- One of two upright cheeks that hold a small camera in a quadcopter's nose; 2,000 a year. Left and right should be the same part.
- Datum: centre of the forward slot in the deck, at deck level.
- The deck has slots 5.25 × 2.3 mm, 3 mm deep, at the datum and 21.7 mm aft. A roof plate 35 mm above has slots 6.6 × 2.3 mm, 2 mm deep, directly over them.
- A standoff 5.5 mm across flats stands 10.3 mm ahead of the datum; stay behind it.
- The camera is 19 mm wide and high, on one M2 screw per side at mid-height. It tilts 0 to 40° and should have a few fore-and-aft positions.
- Load: the camera's few grams, and knocks.
- Wet weather. The first pair only checks fits on the ground.

The slots call for 2 mm sheet, which leaves 0.3 mm for thickness tolerance. It is routed, in phenolic laminate for the fit check and carbon/epoxy for flight.

The body is 35 mm high between shoulders and 31.5 mm long, with two tabs above and two below. Each tab is 5 mm long, 2 mm high and chamfered 0.3 mm to find its slot. Reliefs of 1.4 mm at the tab roots let the shoulders sit flat on the deck, since a cutter would otherwise leave a radius there. The front edge stops more than 2 mm behind the standoff, however its hexagon is turned.

Three 2.2 mm pivot holes, 3.7 mm apart, lie on the mid-height line. The shape is symmetrical about that line, so one part fits either side and either way up. Two windows and a notched rear edge take out weight and leave a 10.4 mm band round the pivots.

CAD program (build123d, mm):

```python
"""Camera plate. Lies flat: x runs aft from the middle of the frame, y up from half the clear height. The datum, the centre of the forward deck slot, is at (-83.7, -17.5, 1). The same either way up."""

from build123d import *

CAMERA_T = 2
M2_CLEAR = 2.2
POST_H = 35
CAMERA_FRONT_Y, CAMERA_BACK_Y, CAMERA_HEEL, CAMERA_WAIST_R = -88.5, -57, 1, 5
CAMERA_RIM, CAMERA_WINDOW_H, CAMERA_WEB, CAMERA_WINDOW_R = 3.3, 9, 4.5, 2.5
PIVOT_FIRST_Y, PIVOT_PITCH, PIVOT_COUNT = -85.5, 3.7, 3
TAB_YS, TAB_L, TAB_H = (-83.7, -62), 5, 2
TAB_RELIEF_D, TAB_LEAD_IN = 1.4, 0.3  # the reliefs let the shoulders seat

top = POST_H / 2
waist = CAMERA_BACK_Y - (top - CAMERA_HEEL)
sill, lintel = top - CAMERA_RIM - CAMERA_WINDOW_H, top - CAMERA_RIM
with BuildPart() as plate:
    with BuildSketch() as plan:
        Polygon((CAMERA_FRONT_Y, 0), (waist, 0), (CAMERA_BACK_Y, top - CAMERA_HEEL), (CAMERA_BACK_Y, top), (CAMERA_FRONT_Y, top), align=None)
        for tab in TAB_YS:
            with Locations((tab, top)):
                Rectangle(TAB_L, 2 * TAB_H)
                with GridLocations(TAB_L + TAB_RELIEF_D, 0, 2, 1):
                    Circle(TAB_RELIEF_D / 2, mode=Mode.SUBTRACT)
        chamfer(plan.vertices().group_by(Axis.Y)[-1], TAB_LEAD_IN)
        with BuildLine():
            FilletPolyline((CAMERA_FRONT_Y + CAMERA_RIM, sill), (waist + sill - CAMERA_WEB, sill), (waist + lintel - CAMERA_WEB, lintel), (CAMERA_FRONT_Y + CAMERA_RIM, lintel), radius=CAMERA_WINDOW_R, close=True)
        make_face(mode=Mode.SUBTRACT)
        mirror(about=Plane.XZ)
        fillet(plan.vertices().sort_by_distance((waist, 0))[0], CAMERA_WAIST_R)
    extrude(amount=CAMERA_T)
    with Locations(*[(PIVOT_FIRST_Y + k * PIVOT_PITCH, 0) for k in range(PIVOT_COUNT)]):
        Hole(M2_CLEAR / 2)

result = plate.part
```
